Each of a soldering robot's three belts runs round an idler, opposite its motor. This part holds the idler and tensions the belt.

Measure from the idler's axis and the mounting face. The idler has 22 mm flanges and stands 4 to 21 mm above the face, with a 0.5 mm shim at each end, on a 5 mm dowel 24 mm long. The face has M4 threads 19 and 30 mm towards the motor. An M4 screw, 10 mm above the face, draws the part away from the motor; allow 4 mm of adjustment.

Room: 24 mm behind the axis, 26.5 mm high, and 24.4 mm wide between guiding edges. The carriage comes within 8 mm of the axis; beyond 35 mm only 4 mm of height is free. Each strand pulls up to 120 N, so the dowel bears 240 N. Flux fumes; 900 a year.

Holding the dowel at both ends keeps the idler square to the belt, so the part is a fork. The belt runs midway between the arms, and each takes 120 N: over 3 mm of a 5 mm dowel that is 8 MPa.

It is milled from 6061-T6 and anodised. The profile is cut with the part on its side, and the throat's 3.5 mm corners let a stout cutter through the 24 mm width. The dowel's holes are reamed in line, for a press fit.

The back wall is 6.5 mm thick, which gives the tension screw nine turns of thread. Even without that screw's help it sees only 120 x 19.5 / (24 x 6.5² / 6) = 14 MPa. The same pull bends the foot, which is thinner: beside the dowel's hole it sees 120 x 21.25 / (19 x 3.5² / 6) = 66 MPa, still under a third of the alloy's yield of 240 MPa. Two slots in the foot give the 4 mm of adjustment.

The upper arm ends 7 mm past the axis, short of the carriage. The foot is 3.5 mm thick and stays under whatever passes over its end.

The part in FreeCAD (millimetres):

```python
"""Idler fork."""

import math

import FreeCAD as App
import Part
from FreeCAD import Vector

CLEARANCE = {2: 2.4, 3: 3.4, 4: 4.5, 5: 5.5, 6: 6.6, 8: 9}
PRESS = 0.02
SLIP = 0.01  # mean undersize of the h8 dowel, which slips through the idler's bearings
PULLEY_TOP = 21
IDLER_PIN_D = 5 - SLIP
CARRIAGE_TOP = 25.5
FORK_W, FORK_BACK, FORK_THROAT, FORK_NOSE, FORK_TAIL, FORK_FOOT = 24, 20, 13.5, 7, 38, 3.5
FORK_SLOTS, TAKE_UP, JACK_Z, SHIM_T = (19, 30), 4, 10, 0.5


def fork_profile(radius):
    """The side view of the fork, with the inner corners of its throat rounded."""
    def at(y, z):
        return Vector(-FORK_W / 2, y, z)

    roof = PULLEY_TOP + SHIM_T
    y = radius - FORK_THROAT
    low, high = FORK_FOOT + radius, roof - radius
    d = radius * math.sqrt(0.5)
    outline = Part.makePolygon([
        at(y, FORK_FOOT),
        at(FORK_TAIL, FORK_FOOT),
        at(FORK_TAIL, 0),
        at(-FORK_BACK, 0),
        at(-FORK_BACK, CARRIAGE_TOP),
        at(FORK_NOSE, CARRIAGE_TOP),
        at(FORK_NOSE, roof),
        at(y, roof),
    ])
    throat = [
        Part.Arc(at(y, roof), at(y - d, high + d), at(-FORK_THROAT, high)).toShape(),
        Part.LineSegment(at(-FORK_THROAT, high), at(-FORK_THROAT, low)).toShape(),
        Part.Arc(at(-FORK_THROAT, low), at(y - d, low - d), at(y, FORK_FOOT)).toShape(),
    ]
    return Part.Face(Part.Wire(outline.Edges + throat))


def slot(y, length, width, depth):
    """A slot along y, up from the XY plane; length is between the centres of its ends."""
    r = width / 2
    a, b = y - length / 2, y + length / 2
    wire = Part.Wire([
        Part.LineSegment(Vector(r, a, 0), Vector(r, b, 0)).toShape(),
        Part.Arc(Vector(r, b, 0), Vector(0, b + r, 0), Vector(-r, b, 0)).toShape(),
        Part.LineSegment(Vector(-r, b, 0), Vector(-r, a, 0)).toShape(),
        Part.Arc(Vector(-r, a, 0), Vector(0, a - r, 0), Vector(r, a, 0)).toShape(),
    ])
    return Part.Face(wire).extrude(Vector(0, 0, depth))


part = fork_profile(3.5).extrude(Vector(FORK_W, 0, 0))
for y in FORK_SLOTS:
    part = part.cut(slot(y, TAKE_UP, CLEARANCE[4], FORK_FOOT))
part = part.cut(Part.makeCylinder((IDLER_PIN_D - PRESS) / 2, CARRIAGE_TOP))  # reamed for the dowel
# Through threads are drawn at their major diameter.
part = part.cut(Part.makeCylinder(4 / 2, FORK_BACK - FORK_THROAT, Vector(0, -FORK_BACK, JACK_Z), Vector(0, 1, 0)))

result = part
Part.show(result)
```
